In the slipping clutch of a prosthetic thumb, a bronze gear must rub only on faces that turn with the shaft. Otherwise it would drag the spring and work its nut loose. This part gives the gear its upper face.

- Shaft: 7.96 mm diameter with one flat 3.2 mm off the axis.
- Gear below: bears on a flat ring between 6 and 8 mm radius.
- Disc spring above: 16 mm outside diameter, touching at its outer edge with 400 N.
- Height between gear and spring: 0.8 mm.
- At slip the gear drags this face with up to 0.34 N m, either way.
- Greased. 300 a year.

The job needs a hard, flat disc with a keyed hole. I have it cut by laser from 0.8 mm spring-hard 301 strip, which comes flat and hard enough, so nothing is machined or heat-treated. Tumbling takes the burr off the rubbing face.

The outside is 16.4 mm, so the spring's edge stands fully on it, right over the ring that the gear rubs on. The washer is squeezed there and hardly bent.

The hole is 8.2 mm with a flat at 3.3 mm, 0.1 mm clear of the shaft's flat, so that the washer slides down freely and follows the spring. Under torque the shaft turns a little in this play and pushes the washer 0.12 mm aside, until the far side of the hole bears too. The shaft's edge then meets the flat about 2.0 mm from its middle: 0.34 N m / 0.0020 m is some 170 N, which the hard edge takes.

The model, in FreeCAD:

```python
"""Clutch washer. Turns with the shaft, so that the gear slips between two flat faces and the spring and nut are never dragged."""

import FreeCAD as App
import Part
from FreeCAD import Vector

CLUTCH_D = 16
CLUTCH_BORE = 8
CLUTCH_FLAT = 3.2
CLUTCH_WASHER_T = 0.8
CLUTCH_PLAY = 0.1


def flatted(d, flat, length):
    """A length of shaft with a flat toward +x."""
    shaft = Part.makeCylinder(d / 2, length)
    return shaft.cut(Part.makeBox(d, 2 * d, length, Vector(flat, -d, 0)))


washer = Part.makeCylinder(CLUTCH_D / 2 + 2 * CLUTCH_PLAY, CLUTCH_WASHER_T)
washer = washer.cut(flatted(CLUTCH_BORE + 2 * CLUTCH_PLAY, CLUTCH_FLAT + CLUTCH_PLAY, CLUTCH_WASHER_T))

result = washer
Part.show(result)
```
